Design the sealing frame round the mouth of a square vacuum chamber, one per oven, 300 a year. Measure from the chamber's axis and forward from the front ends of its walls.

The walls are 5 mm stainless 304, 305 mm apart inside, with 6 mm inside corners. Shelves slide in through the mouth. A silicone gasket, 318 mm square inside with 16 mm corners, has a body 11 mm wide and 9 mm high; its lower 5 mm flares to a 13.5 mm foot. It must stay in place hot and come out by hand. A glass pane rests on it 15 mm forward and must never touch metal. Vacuum presses the pane on with 0.1013 x 329² = 11 kN.

Four 34 mm pane retainers, centred 184 mm sideways and 184 mm up or down, reach back to 10 mm forward. The painted cabinet front has a 372 mm opening with 49 mm corners; a soft lip bridges 5 mm to the rim. The seal runs at about 185 °C.

Welding the rim to the thin walls will pull it out of flat, and the gasket needs a flat seat. So it is laser cut from 304 plate with 1 mm to spare, welded on, then faced to 11 mm and grooved in the same setting.

The groove is a dovetail, 5 mm deep, 11 mm wide at the mouth and 13.5 mm at the floor. Its 76 degree sides hold the gasket's foot without glue. The gasket stands 9 - 5 = 4 mm proud, which keeps the glass off the steel. Under the groove 6 mm of metal remains to carry the 11 kN.

Outside, the rim is 362 mm square, 5 mm clear of the painted front. Its corners have a 44 mm radius because of the pane retainers. Those come within 243 mm of the axis along the diagonal. A square corner would reach 256 mm and hit them; the rounded one reaches 238 mm.

A 2 mm chamfer round the mouth leads the shelves in.

The part in build123d (millimetres):

```python
"""Chamber rim."""

from math import radians, tan
from build123d import *

ROOM = 305
WALL_R = 6
RIM, RIM_T, RIM_R, RIM_LEAD = 362, 11, 44, 2
GASKET_IN = 318
GASKET_R = 16
GASKET_W = 11
GROOVE_DEPTH = 5
DOVETAIL = 76
UNDERCUT = GROOVE_DEPTH / tan(radians(DOVETAIL))
GROOVE = [(0, GROOVE_DEPTH), (-UNDERCUT, 0), (GASKET_W + UNDERCUT, 0), (GASKET_W, GROOVE_DEPTH)]
SUB = Mode.SUBTRACT


def hoop(size, r, *section):
    """A ring on a rounded square, from (outward, z) corners."""
    with BuildPart() as p:
        with BuildSketch(mode=Mode.PRIVATE) as square:
            RectangleRounded(size, size, r)
        with BuildSketch(Plane.XZ):
            Polygon(*[(size / 2 + out, z) for out, z in section], align=None)
        sweep(path=square.wire())
    return p.part


with BuildPart() as p:
    with BuildSketch():
        RectangleRounded(RIM, RIM, RIM_R)
        RectangleRounded(ROOM, ROOM, WALL_R, mode=SUB)
    extrude(amount=RIM_T)
    chamfer(p.faces().sort_by(Axis.Z)[-1].inner_wires()[0].edges(), RIM_LEAD)
    with Locations((0, 0, RIM_T - GROOVE_DEPTH)):
        add(hoop(GASKET_IN, GASKET_R, *GROOVE), mode=SUB)

result = p.part
```
